Eight frames a year are needed to clamp the panes of small underwater cameras.

Stack, from the camera's axis:
- pane: 57 mm square, corners of 5 mm radius, 10 mm thick, brittle
- under the pane, an O-ring on a square of 35.5 mm; allow 3 N per mm of its length
- eight M4 bolts at the corners and mid-sides of a square, 23.5 mm from the centre lines; their flanged heads are 9 mm across and bear on this frame
- lens: on the axis, its front 0.2 mm behind the pane; it must see at least 35 degrees to each side past the frame, reckoned in straight lines

The frame works in fresh water to 12 m. Its outer edge should be flush with the pane.

The frame has to spread eight bolt heads into an even line of pressure without biting into the pane. ABS is softer than the pane and is routed from sheet in one set-up.

The opening is 29 mm square, so the frame is 14 mm wide and covers the O-ring's line. The bolt heads sit fully on it, with 0.5 mm left to the outer edge.

Thickness is a compromise. Between bolts the seal pushes with 3 x 23.5 = 70 N. On a strip 14 x 7 mm that makes 70 x 23.5 / 8 / 114 = 1.8 MPa, so 7 mm is ample and stays stiff. A thicker frame would narrow the view: with 7 mm the lens sees atan(14.5 / 17.2) = 40 degrees to each side. The holes are 4.5 mm, and the opening's corners have a 1.6 mm radius for the cutter.

CAD program (build123d, mm):

```python
"""Camera lid."""

from build123d import *

M4 = 4.5
CORNER_R = 1.6  # the least inside corner of a routed piece
CAMERA, CAMERA_PITCH, CAMERA_ROOM = 57, 23.5, 29
CAMERA_LID = 7
BOX_R = 5


def square_of_bolts(pitch):
    return [(i * pitch, j * pitch) for j in (1, 0, -1) for i in (-1, 0, 1) if i or j]


def holes(points, d):
    """Round holes in the open sketch."""
    with Locations(*points):
        Circle(d / 2, mode=Mode.SUBTRACT)


def flat(sketch, thickness):
    with BuildPart() as part:
        extrude(sketch, amount=thickness)
    return part.part


def box_sketch(size, pitch, hole):
    with BuildSketch() as box:
        RectangleRounded(size, size, BOX_R)
        holes(square_of_bolts(pitch), hole)
    return box.sketch


with BuildSketch() as lid:
    add(box_sketch(CAMERA, CAMERA_PITCH, M4))
    RectangleRounded(CAMERA_ROOM, CAMERA_ROOM, CORNER_R, mode=Mode.SUBTRACT)

result = flat(lid.sketch, CAMERA_LID)
```
